The playing face of a toy robot's waist drum closes a round plastic shell whose upper edge is 54.1 mm across outside, with a 1 mm wall. The face must lie 3.4 mm above that edge. Two plastic balls of 14.5 mm strike it 140 times a minute each, 8.2 mm to either side of the axis and 4 mm behind it, and a child may press on it with 50 N. The robot's chest stands 29.8 mm behind the axis. The yearly need is 100,000, for indoor play.

A plain ABS disc, 1.4 mm thick, is the skin. Pressed with 50 N by a fingertip 16 mm across, and taken as free at its edge, it sees 3 × 50 / (2π × 1.4²) × (1 + 1.35 × ln(25.8 / 8)) = 31 MPa. ABS yields at about 40, so a short press is all right, but with little in hand. There are no ribs underneath to show as sink marks.

A ledge inside the rim rests on the shell's edge and passes the load straight down. Below it a lip reaches 1.6 mm down the outside, with 0.06 mm of clearance for solvent cement.

The rim is rounded like a drum's hoop, 5 mm high and 58.6 mm across, which leaves 0.5 mm to the chest. A groove 0.4 mm deep parts hoop from skin. The mould parts on the hoop's widest line.

CAD program (CadQuery, mm):

```python
"""Drum top, playing face up. The drum's axis is z; heights are from the floor under the robot, so the shell's upper edge lies at 103."""

import math
import cadquery as cq

WALL = 1.4  # thickness of the skin
SLIGHT = 0.6  # draft of the shell's outside, which narrows upward from DRUM_R at DECK_Z
DRUM_R = 27.3
DRUM_TOP = 106.4
TOP_RIM_R = 29.3
TOP_RIM_H = 5
SKIN_R = 24
DECK_Z = 81.3
SHELL_TOP = 103


def rise(run, degrees):
    return run * math.tan(math.radians(degrees))


seat, bead, low = DRUM_R - rise(SHELL_TOP - DECK_Z, SLIGHT) + 0.06, TOP_RIM_H / 2 - 0.1, DRUM_TOP - TOP_RIM_H
upper_r, lower_r = bead + 0.5, bead - 0.8  # roundings of the rim
under = DRUM_TOP - WALL  # underside of the skin

top = (
    cq.Workplane("XZ")
    .moveTo(0, DRUM_TOP)
    .lineTo(SKIN_R, DRUM_TOP)
    .lineTo(SKIN_R + 0.5, DRUM_TOP - 0.4)
    .lineTo(SKIN_R + 1, DRUM_TOP)
    .lineTo(TOP_RIM_R - upper_r, DRUM_TOP)
    .tangentArcPoint((TOP_RIM_R, DRUM_TOP - upper_r), relative=False)
    .lineTo(TOP_RIM_R, low + lower_r)
    .tangentArcPoint((TOP_RIM_R - lower_r, low), relative=False)
    .lineTo(seat + 0.3, low)
    .lineTo(seat, low + 0.3)
    .lineTo(seat, SHELL_TOP)
    .lineTo(seat - 1.2, SHELL_TOP)
    .lineTo(seat - 1.3, under)
    .lineTo(0, under)
    .close()
    .revolve(360, (0, 0), (0, 1))
)

# rounding between the skin's underside and the rim
top = top.edges(cq.selectors.BoxSelector((-1, -1, under - 0.1), (1, 1, under + 0.1))).fillet(1)

result = top
```
